On the shaft of a pool robot's pump, something must stand between the steel shoulder and the plastic impeller. The shaft is 5 mm across; above the shoulder two flats, 3.2 mm apart, run up through the impeller's hub, which is glass-filled PP and 16 mm across. A nut on top clamps the stack with up to 500 N. The housing of the shaft seals, 15.4 mm across with 11 mm seals in it, ends 0.7 mm below the shoulder, and sandy, chlorinated water surrounds it all. Keep grit away from the seals as well. The volume is 50,000 a year.

The shoulder is only what the flats leave of a 5 mm shaft: two slivers, 4.8 mm² together. With 500 N on them the pressure is about 104 MPa, too much for the plastic hub. A steel washer takes it and passes it on over a face of up to 139 mm².

It is 14 mm across and 0.8 mm thick. That is 1.5 mm wider all round than the seals, so it roofs them, and as it turns with the shaft it flings grit outward. It stays 0.7 mm clear of the housing.

The hole copies the shaft's flats with 0.04 mm of play, which makes the washer turn with the shaft and not rub on the hub. Stainless 316 stands chlorinated water. A compound die cuts hole and rim in one stroke, which keeps them concentric, and tumbling takes off the burr.

The model, in FreeCAD:

```python
"""Seat washer."""

import FreeCAD as App
import Part
from FreeCAD import Vector

SHAFT_D = 5
SHAFT_FLATS = 3.2
SEAT_WASHER_D = 14
SEAT_WASHER_T = 0.8


def shaft_section(play, height):
    """The shaft's end between its two flats, or with play a hole for it."""
    width = SHAFT_FLATS + 2 * play
    flats = Part.makeBox(width, 2 * SHAFT_D, height, Vector(-width / 2, -SHAFT_D, 0))
    return Part.makeCylinder(SHAFT_D / 2 + play, height).common(flats)


washer = Part.makeCylinder(SEAT_WASHER_D / 2, SEAT_WASHER_T)
washer = washer.cut(shaft_section(0.02, SEAT_WASHER_T))

result = washer
Part.show(result)
```
